- Sits between a motor's rotating bell and a propeller, and centres one on the other.
- Motor side: flat boss 18 mm across; a 4 mm shaft stands 2 mm proud of it. Two M3 threads, 5 mm deep, lie 12 mm apart.
- Propeller side: flat hub 3.5 mm thick with a 4 mm bore and two 3.2 mm holes 12 mm apart.
- A 2 mm cap with a 4.2 mm bore lies on the hub. Two M3 x 14 screws go through everything into the bell.
- Thrust 24.5 N, torque 0.55 N m, 5,200 rpm.
- Balance matters: the arms have resonances near running speed.
- Yearly need: 400.

The shaft stands only 2 mm out of the bell, too little to centre a 3.5 mm hub over its whole depth. The adapter takes the shaft in a 4.05 mm bore below and offers a 3.95 mm pilot above. The pilot is 5 mm high, so it fills the hub and ends 1.5 mm inside the cap.

The body is 18 mm across, like the motor's boss, and 4.5 mm high. The bore is 3 mm deep, which clears the shaft's end by 1 mm and leaves 1.5 mm of solid metal under the pilot. With cap and hub the stack is 10 mm, so the screws reach 4 mm into the bell.

Turning from 6061-T6 bar suits the round shape and its need for balance. The two 3.2 mm screw holes are drilled in a jig. At 0.55 N m each screw sees only 46 N sideways, even without friction. The piece is anodised red.

The model, in FreeCAD:

```python
"""Propeller adapter."""

import FreeCAD as App
import Part
from FreeCAD import Vector

BOSS_D = 18
PROP_SCREWS = 12
ADAPTER_H = 4.5
PILOT_D = 3.95
PILOT_H = 5
PROP_HOLE = 3.2
EDGE_BREAK = 0.3
SHAFT_BORE = 4.05
SHAFT_BORE_L = 3
PROP_HOLES = [(side * PROP_SCREWS / 2, 0) for side in (-1, 1)]

adapter = Part.makeCylinder(BOSS_D / 2, ADAPTER_H)
rims = [e for e in adapter.Edges if isinstance(e.Curve, Part.Circle)]
adapter = adapter.makeChamfer(EDGE_BREAK, rims)

pilot = Part.makeCylinder(PILOT_D / 2, PILOT_H, Vector(0, 0, ADAPTER_H))
adapter = adapter.fuse(pilot).removeSplitter()
tip = [e for e in adapter.Edges if abs(e.CenterOfMass.z - (ADAPTER_H + PILOT_H)) < 1e-4]
adapter = adapter.makeChamfer(EDGE_BREAK, tip)

adapter = adapter.cut(Part.makeCylinder(SHAFT_BORE / 2, SHAFT_BORE_L))  # centres on the motor's shaft
for x, y in PROP_HOLES:
    adapter = adapter.cut(Part.makeCylinder(PROP_HOLE / 2, ADAPTER_H, Vector(x, y, 0)))

result = adapter.removeSplitter()
Part.show(result)
```
